Each of two servos nods and leans an animatronic head by pushing one of these parts up and down.

- Pivots 57.5 mm apart, both axes running front to back.
- Lower pivot: an M3 screw across a crank fork with a 4.7 mm gap. The part rocks 4° fore and aft here.
- Upper pivot: a shoulder screw, 4 mm diameter and 3 mm long, under a 5.6 mm head, seated on a boss 6 mm across. It is tightened fully. The part rocks up to 9.4° here.
- Room: at full lift the fork's bridge comes within 4.9 mm of the line between the pivots.
- Load: 14 N at mid-stroke; 85 N of thrust if a servo stalls at full lift.
- Indoors, dry, no lubrication.
- 400 a year, two per product.

The part must push hard yet rock on plain screws. It is a flat PLA strap, 9 mm wide and 3 mm thick, printed flat and solid so that its layers run along the load. The width leaves 0.4 mm to the fork's bridge at full lift.

Thrust is the hard case. With a modulus of 2500 MPa the strap buckles at π² x 2500 x 20.25 / 57.5² = 151 N, against 85 N.

For the rocking, a seat 7 mm wide and 1.2 mm deep thins the upper eye to 1.8 mm. On a 3 mm shoulder this leaves 0.6 mm on each side; at 9.4° the boss edge needs 3 x sin 9.4° = 0.49 mm. The hole is 4.4 mm, flared 0.4 mm at both faces. The straight part is then 1 mm long and bears 85/4 = 21 MPa at stall, the highest stress in the part. The lower hole is 3.4 mm, flared likewise.

The model, in CadQuery:

```python
"""Neck link. Both eyes flare, so that the link rocks on its screws when the head nods."""

from math import hypot
import cadquery as cq

PUSH = 0.2
LEAD = 0.4  # flare of both holes at each face
M3_CLEAR = 3.4
SHOULDER_D = 4
SERVO_W = 12.2
FOOT_H = 3
FOOT_SINK = 2
BASE_T = 10
BASE_Z = FOOT_H - FOOT_SINK
BASE_TOP = BASE_Z + BASE_T
COLUMN_H = 26
SHELF_T = 9.4
BOX_Z = BASE_TOP + COLUMN_H
SHAFT_X, SHAFT_Y, SHAFT_Z = 26.5, -20.5, BOX_Z + SHELF_T + SERVO_W / 2
PITCH_Z = 95.5
BARREL_R = 9.5
BAR_T = 10
BAR_Z = PITCH_Z + BARREL_R
CRANK_R = 13
LINK_W, LINK_T, LINK_Z = 9, 3, 10.4
LINK_X = 41.5
LINK_SEAT_D = 7
LINK_SEAT = 1.2
LINK_Y = SHAFT_Y - LINK_Z
LINK_FOOT, LINK_HEAD = (SHAFT_X + CRANK_R, LINK_Y, SHAFT_Z), (LINK_X, LINK_Y, BAR_Z + BAR_T / 2)
LINK_L = hypot(LINK_HEAD[0] - LINK_FOOT[0], LINK_HEAD[2] - LINK_FOOT[2])

link = (
    cq.Workplane("XY")
    .center(LINK_L / 2, 0)
    .slot2D(LINK_L + LINK_W, LINK_W)
    .extrude(LINK_T / 2, both=True)
    .faces(">Z")
    .workplane(origin=(0, 0, 0))
    .pushPoints([(0, 0)])
    .hole(M3_CLEAR)
    .pushPoints([(LINK_L, 0)])
    .cboreHole(SHOULDER_D + 2 * PUSH, LINK_SEAT_D, LINK_SEAT)
)

# flare the rims of both holes, but not the rim of the screw head's seat
link = link.edges("%CIRCLE").filter(lambda e: 2 * e.radius() < LINK_SEAT_D - 1).chamfer(LEAD)

result = link
```
